A small dosing pump, a flow sensor and three line couplers need a place beside a robot's tank, where a fitter can reach them from outside. Datum: the robot's vertical axis, z from the floor, in mm.

1. Two posts, 20 × 20, stand at x = 212, y = −195 and −65. M5 threads face outward from them at z = 510; their seats are at x = 223.
2. The tank and its straps end at x = 138, the cabinet's wall is at x = 238.8.
3. The pump's head stands at (172, −152), at z of about 490. Its motor, 28 across, hangs 45 below. Two M3 threads lie 24 to each side along y.
4. The flow sensor stands at (180, −102), with M3 threads 10 to each side along y.
5. M12 couplers pass through at x = 210, y = −90, −148 and −172.
6. Together they weigh under 0.3 kg. Hydrogen peroxide solution may drip. 100 a year.

With so little weight, one sheet with one bend will do: 1.5 mm aluminium 5052, laser cut and left bare, as spilt solution doesn't rust it.

The floor is 106 mm long and slips between the posts, which stand 110 mm apart. The wall is folded up at x = 223 and is 150 mm long, so it overlaps both posts from outside. Two M5 screws hold it, and the whole shelf comes off sideways with pump and sensor on it. The wall is 30 mm high, enough to carry the screws 20 mm above the floor's underside. Its 6 mm holes let the shelf be lined up.

The floor reaches in to x = 146, 8 mm short of the straps. The pump's motor drops through a 29 mm hole, M3 screws go in from below through 3.4 mm holes, and the couplers get 12.3 mm.

CAD program (FreeCAD, mm):

```python
"""Pump shelf. Screwed to the right posts from outside; its origin is on the robot's vertical axis, level with the shelf's underside"""

import math
import FreeCAD as App
import Part
from FreeCAD import Vector

SHEET = 1.5  # trays, straps and brackets
BEND_R = 2  # inside radius of every brake bend
WIDE_HOLE = 6
CASTOR_X = 188
CASTOR_PITCH = 48
FRAME_X = CASTOR_X + CASTOR_PITCH / 2
TANK_Y = -130  # middle of the tank and of its frame
TUBE = 20
RIVET_NUT_HT = 1
POST_Y = (TANK_Y - 65, TANK_Y + 65)
SHELF_SCREW_Z = 510
SHELF_X, SHELF_Z = FRAME_X + TUBE / 2 + RIVET_NUT_HT, 490  # the pump's shelf reaches in between the right posts
SHELF_REACH, SHELF_L, SHELF_WALL_H = 77, 106, 30
DOSER = (172, -152)
DOSER_PITCH = 48
DOSER_MOTOR_D = 28
METER = (180, -102)
METER_PITCH = 20
SHELF_SCREWS = [(x, y + s * pitch / 2) for (x, y), pitch in ((DOSER, DOSER_PITCH), (METER, METER_PITCH)) for s in (-1, 1)]
COUPLERS = [(210, y) for y in (-90, -148, -172)]  # for the air, aerial and camera lines
COUPLER_D = 12
CLEAR = {3: 3.4, 4: 4.5, 5: 5.5, 6: 6.6}  # clearance holes


outside, ears = SHELF_X + SHEET, 10

# Section of the bent sheet
y0 = TANK_Y - SHELF_L / 2
inner_end = SHELF_X - SHELF_REACH
bend_x, bend_z = SHELF_X - BEND_R, SHEET + BEND_R  # centre of the bend


def mid_bend(radius):
    """Middle of the bend's arc."""
    return Vector(bend_x + radius * math.sqrt(0.5), y0, bend_z - radius * math.sqrt(0.5))


a = Vector(inner_end, y0, 0)
b = Vector(bend_x, y0, 0)
c = Vector(outside, y0, bend_z)
d = Vector(outside, y0, ears)
e = Vector(SHELF_X, y0, ears)
f = Vector(SHELF_X, y0, bend_z)
g = Vector(bend_x, y0, SHEET)
h = Vector(inner_end, y0, SHEET)
section = Part.Wire([
    Part.LineSegment(a, b).toShape(),
    Part.Arc(b, mid_bend(BEND_R + SHEET), c).toShape(),
    Part.LineSegment(c, d).toShape(),
    Part.LineSegment(d, e).toShape(),
    Part.LineSegment(e, f).toShape(),
    Part.Arc(f, mid_bend(BEND_R), g).toShape(),
    Part.LineSegment(g, h).toShape(),
    Part.LineSegment(h, a).toShape(),
])
shelf = Part.Face(section).extrude(Vector(0, SHELF_L, 0))

# Wall with rounded corners, screwed to the posts
wall = Part.makeBox(SHEET, POST_Y[1] - POST_Y[0] + TUBE, SHELF_WALL_H - ears, Vector(SHELF_X, POST_Y[0] - TUBE / 2, ears))
wall = wall.makeFillet(4, [edge for edge in wall.Edges if abs(edge.Length - SHEET) < 1e-6])
for y in POST_Y:
    wall = wall.cut(Part.makeCylinder(WIDE_HOLE / 2, SHEET + 2, Vector(SHELF_X - 1, y, SHELF_SCREW_Z - SHELF_Z), Vector(1, 0, 0)))
shelf = shelf.fuse(wall).removeSplitter()

drills = []
for dia, holes in ((DOSER_MOTOR_D + 1, [DOSER]), (CLEAR[3], SHELF_SCREWS), (COUPLER_D + 0.3, COUPLERS)):
    for x, y in holes:
        drills.append(Part.makeCylinder(dia / 2, SHEET + 2, Vector(x, y, -1)))
shelf = shelf.cut(drills)

result = shelf
Part.show(result)
```
